The shoulder gears of a rover's arm run beside a flat metal plate, and need a case that also carries their servo. Datum: the plate's face and the wheel's axis; x runs toward the pinion, 42 away.

The wheel is 52.5 across and lies 4 to 12 off the plate. The pinion is 37.5 across and lies 3 to 13.5 off. Its journal runs in a bearing in the plate, which holds the gears' centre distance. The plate has M3 threads at x 29, 23 to each side, and at x 57, 19.5 to each side.

The servo's output is on the pinion's axis. Its ears bear from outside, 26 off the plate. The case is 40.4 x 20, centred at x 31.9, and passes inward. Ear holes are 49.5 x 10 apart about that centre; M3 screws reach 5.5 past the ears. Stall torque is 3.2 N m.

Keep grit off the gears. A turntable lies 46 below the wheel's axis. Ten a year.

Gear case and servo bracket become one cup, 26 deep from the plate to the servo's ears. Its outline joins a 33 mm radius round the wheel to a 29 mm radius round the pinion, well above the turntable.

Inside, two round pockets leave 1.5 mm round the wheel and 1 mm round the pinion. The floor is 7 thick, so it holds 6 mm inserts for the ear screws, and its 41 x 20.6 window lets the servo's case through. The ears are no wider than the case, so they leave a slot 0.3 wide and 41 long on each side of it, through which fine sand would reach the gears. A bead of silicone therefore fills both slots, of the neutral-cure kind, which doesn't corrode the gears. It is laid from inside once the ear screws are tight and before the pinion goes on, and is cut when the servo is changed. At stall the teeth push with 3,200 / 17.25 = 186 N round the pinion's pitch circle, or 197 N with their 20° slant, 7.15 from the middle of the ear screws. Even if the plate's bearing took none of this, an ear screw would take at most 197 / 4 + 186 × 7.15 / (4 × 25.25) = 62 N across it. The teeth push 18 from the ears, so they would also tip the servo over the ears' long edge and pull the two screws 15 from that edge with about 197 × 18 / (2 × 15) = 118 N each. Both loads are light for an M3 insert.

Four screws hold the cup to the plate. Their heads sit 15 mm down in counterbores, which leaves 11 mm to clamp and allows short screws.

Ten odd-shaped cups a year are a case for printing. PETG stands the sun, and with the back on the bed only the counterbores need support.

CAD program (CadQuery, mm):

```python
"""Gear cover. The origin is on the wheel's axis, but the plate's face lies at z = -30; the cup runs from there to its back at z = -56."""

import math
import cadquery as cq

SIDES = (-1, 1)
FIT = 0.3  # play a side round a part in a printed pocket
SERVO_L = 40.4
SERVO_W = 20
SERVO_MID = -10.1
EAR_T = 2.5
EAR_PITCH = (49.5, 10)
EAR_HOLES = [(SERVO_MID + sx * EAR_PITCH[0] / 2, sy * EAR_PITCH[1] / 2) for sx in SIDES for sy in SIDES]
HORN_TOP = 16.5
PLATE_T = 7  # plates that carry a servo by its ears
FAR_CHEEK = (-24, -15)
MODULE = 1.5
WHEEL_TEETH = 33
PINION_TEETH = 23
GEAR_CENTRES = MODULE * (WHEEL_TEETH + PINION_TEETH) / 2
GEAR_Z = -42
GEAR_PLATE_T = 6
GEAR_CASE_R = (33, 29)
GEAR_PLATE_Z = FAR_CHEEK[0] - GEAR_PLATE_T
COVER_SCREWS_AT = [(x, s * y) for x, y in ((29, 23), (57, 19.5)) for s in SIDES]
COVER_GRIP = 11
BUTTON_HEAD = {3: (5.7, 1.65), 4: (7.6, 2.2), 5: (9.5, 2.75)}  # ISO 7380
CLEARANCE = {3: 3.4, 4: 4.5}


def gear_case_outline(z):
    large, small = GEAR_CASE_R
    lean = math.asin((large - small) / GEAR_CENTRES)
    a, b = large * math.sin(lean), large * math.cos(lean)
    c, d = small * math.sin(lean), small * math.cos(lean)
    return (
        cq.Workplane("XY", origin=(0, 0, z))
        .moveTo(a, b)
        .lineTo(GEAR_CENTRES + c, d)
        .threePointArc((GEAR_CENTRES + small, 0), (GEAR_CENTRES + c, -d))
        .lineTo(a, -b)
        .threePointArc((-large, 0), (a, b))
        .close()
    )


back = GEAR_Z - HORN_TOP + EAR_T
back_plane = cq.Workplane("XY", origin=(0, 0, back))
floor_plane = cq.Workplane("XY", origin=(0, 0, back + PLATE_T))

cover = gear_case_outline(back).extrude(GEAR_PLATE_Z - back)
cover = cover.faces("<Z").edges().chamfer(1.5)

for x, teeth, room in ((0, WHEEL_TEETH, 1.5), (GEAR_CENTRES, PINION_TEETH, 1)):
    gear_room = (
        floor_plane.center(x, 0)
        .circle((MODULE * (teeth + 2) + 2 * room) / 2)
        .extrude(GEAR_PLATE_Z - back - PLATE_T)
    )
    cover = cover.cut(gear_room)

# silicone fills the slots beside the servo
cover = cover.cut(
    back_plane.center(GEAR_CENTRES + SERVO_MID, 0)
    .rect(SERVO_L + 2 * FIT, SERVO_W + 2 * FIT)
    .extrude(PLATE_T)
)

# inserts for the screws through the servo's ears
cover = cover.cut(
    back_plane.pushPoints([(GEAR_CENTRES + x, y) for x, y in EAR_HOLES])
    .circle((3 + 1) / 2)
    .extrude(PLATE_T)
)

# counterbored screw holes
cover = cover.cut(
    back_plane.pushPoints(COVER_SCREWS_AT)
    .circle(CLEARANCE[3] / 2)
    .extrude(GEAR_PLATE_Z - back)
)
cover = cover.cut(
    back_plane.pushPoints(COVER_SCREWS_AT)
    .circle((BUTTON_HEAD[3][0] + 0.5) / 2)
    .extrude(GEAR_PLATE_Z - COVER_GRIP - back)
)

result = cover
```
